At the top of a cylinder's hollow rod, a fork must be free to swivel a few degrees about the rod's axis. Your part screws into the rod and houses that swivel.

Zero is the rod's end face. The rod is 25 mm outside, with an M18 × 1 socket 15 mm deep and a 17 mm bore beyond. Two flanged bushes, 10 mm outside with 4.5 mm bodies and 1 mm flanges, go in from the two ends. The fork's underside is at +7 mm and rests on the upper flange. An 8 mm shoulder screw hangs from the fork through the bushes. Its washers and spring need your lower face at −9.55 mm.

Loads are 460 N down, 175 N up, and 133 N sideways at +32 mm. The part must be tightened with a spanner from outside, and it sits in the open above a dust wiper. Supply 360 a year.

Both bushes must share one axis with the thread, or the fork would lean as it swivels. I turn the part from 303 stainless, which machines freely and needs no plating in the open. Thread, seat and bore are cut in one chucking.

A collar 6 mm high brings the upper bush flange up to the fork. It is 25 mm in diameter, like the rod, and has two flats 22 mm apart for the spanner. Below it come a 2 mm relief of 16.4 mm diameter and 7.5 mm of M18 × 1 thread, down to −9.55 mm.

One 10 mm bore runs right through, with a lead-in at each end for pressing in the bushes. Their bodies' middles end up 11 mm apart. The side load, 28 mm above the upper one, puts about 470 N on it, or 13 MPa on 8 × 4.5 mm.

The weakest section is the relief round the bore. It sees at most 133 N × 32 mm = 4.3 N m, about 11 MPa.

The part in build123d (millimetres):

```python
"""Rod end."""

from build123d import *

LEAD_IN = 0.5  # chamfer on bores, spigots and shaft ends
BUSH_OD = 10
BUSH_WALL = 1
SHIM_T = 0.1
ROD_D = 25
ROD_TOP = 328  # where the rod end begins
FORK_Z = 335
SWIVEL_L = 20
END_THREAD = 18
END_RELIEF = 16.4
END_RELIEF_L = 2
END_FLATS = 22
WASHER_T = 1.6
SPRING_FITTED = 0.75  # shimmed to this, it holds the swivel shut with 375 N
WASHER_Z = FORK_Z - SWIVEL_L + SPRING_FITTED
END_COLLAR = FORK_Z - BUSH_WALL - ROD_TOP
END_L = ROD_TOP - SHIM_T - BUSH_WALL - WASHER_T - WASHER_Z
LOW = (Align.CENTER, Align.CENTER, Align.MIN)
HIGH = (Align.CENTER, Align.CENTER, Align.MAX)


def top_face(z):
    return Location((0, 0, z))


def under_face(z):
    return Location((0, 0, z), (0, 180, 0))


def rim(builder, z, d):
    """The round edges of that diameter at that height."""
    return builder.edges().filter_by(GeomType.CIRCLE).filter_by(lambda e: abs(e.radius - d / 2) < 1e-3 and abs(e.arc_center.Z - z) < 1e-3 and abs(e.normal().Z) > 0.99)


def seat(d, depth):
    """A bore with its lead-in, below z = 0."""
    with BuildPart() as bore:
        Cylinder(d / 2, depth, align=HIGH)
        Cone(d / 2, d / 2 + LEAD_IN, LEAD_IN, align=HIGH)
    return bore.part


with BuildPart() as end:
    Cylinder(ROD_D / 2, END_COLLAR, align=LOW)
    chamfer(rim(end, END_COLLAR, ROD_D), LEAD_IN)
    Box(ROD_D, END_FLATS, END_COLLAR, align=LOW, mode=Mode.INTERSECT)  # spanner flats
    Cylinder(END_RELIEF / 2, END_RELIEF_L, align=HIGH)
    with Locations(top_face(-END_RELIEF_L)):
        Cylinder(END_THREAD / 2, END_L - END_RELIEF_L, align=HIGH)
    chamfer(rim(end, -END_L, END_THREAD), 0.7)
    with Locations(top_face(END_COLLAR), under_face(-END_L)):
        add(seat(BUSH_OD, END_L), mode=Mode.SUBTRACT)

result = end.part
```
